Please design the sliding rod of a safety bumper on a moving gantry. We need 400 a year.

Datum is the housing's end face; positive is outward.

- The rod slides in a brass guide with a 12 mm bore, open at +3. It must move 60 inward.
- A fixed screw enters the bore from below at -22. Its dog point is 4 mm in diameter and its tip stands 4.1 from the axis. It must hold the rod at rest and stop it turning.
- A plastic spacer pushes on the rod's inner end at -32, with 11 N at rest and 25 N fully in.
- An inductive switch, 8 mm across, looks into the bore from above at -39. It must see the rod within 4 mm of travel, but not at rest.
- A sleeve starts at +90. Its bore is 12 mm, 15 deep, with a radial M6 dog-point screw at +97.5, also from below.

Sleeve and tip weigh 4 N, centred near +140. The sleeve carries a light beam that must keep its aim within 1° either way. Expect textile dust and knocks from operators.

The switch is inductive, so the rod itself can be the target, and steel gives a strong signal. I use C45, turned at both ends, keyed, chromed and ground, since it slides in brass among dust. At rest 35 mm of it lies in the guide, and the overhanging sleeve presses it on the brass with 22 N at the mouth and 17 N at the inner end. Dry, with a friction of 0.35, it takes 14 N to slide, more than the spring's 11 N, so it could stick short of rest. So I have it greased thinly at assembly and after each cleaning; at 0.19 the friction is 7 N, which the spring overcomes.

The diameter is 11.92 mm, which leaves 0.08 mm of play in the bore. The rod runs from -32 to +105, 137 mm in all, and fills the sleeve's 15 mm socket. At rest its end is 3 mm short of the switch's edge; after 4 mm of travel it overlaps by 1 mm, but its full diameter, behind the chamfer, by only 0.2 mm. Whether that trips the switch is to be tested.

A keyway 4.05 mm wide runs on the guide's dog point. Its inner end rests on the dog and holds the rod against the spring. It allows 61 mm of travel, 1 mm more than needed, so the dog never stops the inward stroke. Its floor is 3.9 mm from the axis, 0.2 mm clear of the tip. The 0.05 mm of side play lets the rod turn about 0.26° either way.

A short second keyway on the same side, centred at +97.5, takes the sleeve's screw and lines the beam up with the guide. The play of both keyways alone lets the beam turn about 0.5° either way. Sideways play of 0.04 mm in each bore, taken 5.6 mm from the axis, adds 0.4° twice. With both left free the beam could turn 1.3°, which is 0.3° past its limit. So the beam is aimed with the rod midway in its play, the sleeve's screw is then tightened on the keyway's floor with thread lock, and the aim is checked again; that leaves only the guide's 0.7°. A standard M6 dog point may have only 3.7 mm, which would allow 2.2° there. I therefore ask the guide's designer for a screw whose dog measures 3.95 to 4.00 mm, picked out by measuring or ground on a plain M6 set screw. With the keyway no wider than 4.05 mm and no more than 0.08 mm of play in the bore, the beam then turns (0.05 + 0.04) / 5.6, or 0.9° at most. That is within the 1° limit by only 0.1°, so it is still to be tested. Both ends have 0.8 mm chamfers for entry.

The part in CadQuery (millimetres):

```python
"""Long bumper rod. One keyway runs on the guide's dog screw, the other sets the sleeve: so the light beam keeps its aim. z runs outward from the housing's end face, and -x points down."""

import cadquery as cq

BUMPER_TRAVEL = 60
BUMPERS = {"Long": (90, 85), "Rear": (50, 85), "Short": (16, 31), "Inner": (130, 31)}  # bare rod and sleeve

ROD_END = -32
DOG_Z = -22
GUIDE_FLANGE, ROD_SPIGOT, KEYWAY, KEYWAY_FLOOR = 3, 15, 4.05, 3.9  # the keyway is no wider than this, for a guide dog of 3.95 to 4.00


def bumper_travel(name):
    """From 1500 mm/s a gantry stops in 50: 4 to switch, 12 for the controller and 34 at the servos' peak."""
    return min(BUMPER_TRAVEL, BUMPERS[name][0] - GUIDE_FLANGE)


def keyway(z, travel):
    """The cutter's path, centred at z, from below the rod up to the keyway's floor."""
    return (
        cq.Workplane("YZ", origin=(-6, 0, z))
        .slot2D(travel + KEYWAY, KEYWAY, 90)
        .extrude(6 - KEYWAY_FLOOR)
    )


name = "Long"

bare, run = BUMPERS[name][0], bumper_travel(name) + 1
rod = (
    cq.Workplane("XY", origin=(0, 0, ROD_END))
    .circle(11.92 / 2)  # greased thinly at assembly and after each cleaning
    .extrude(bare + ROD_SPIGOT - ROD_END)
    .faces("|Z")
    .edges()
    .chamfer(0.8)
)
# The sleeve's screw is tightened on the second keyway's floor once the beam is aimed
result = rod.cut(keyway(DOG_Z + run / 2, run)).cut(keyway(bare + ROD_SPIGOT / 2, 2))
```
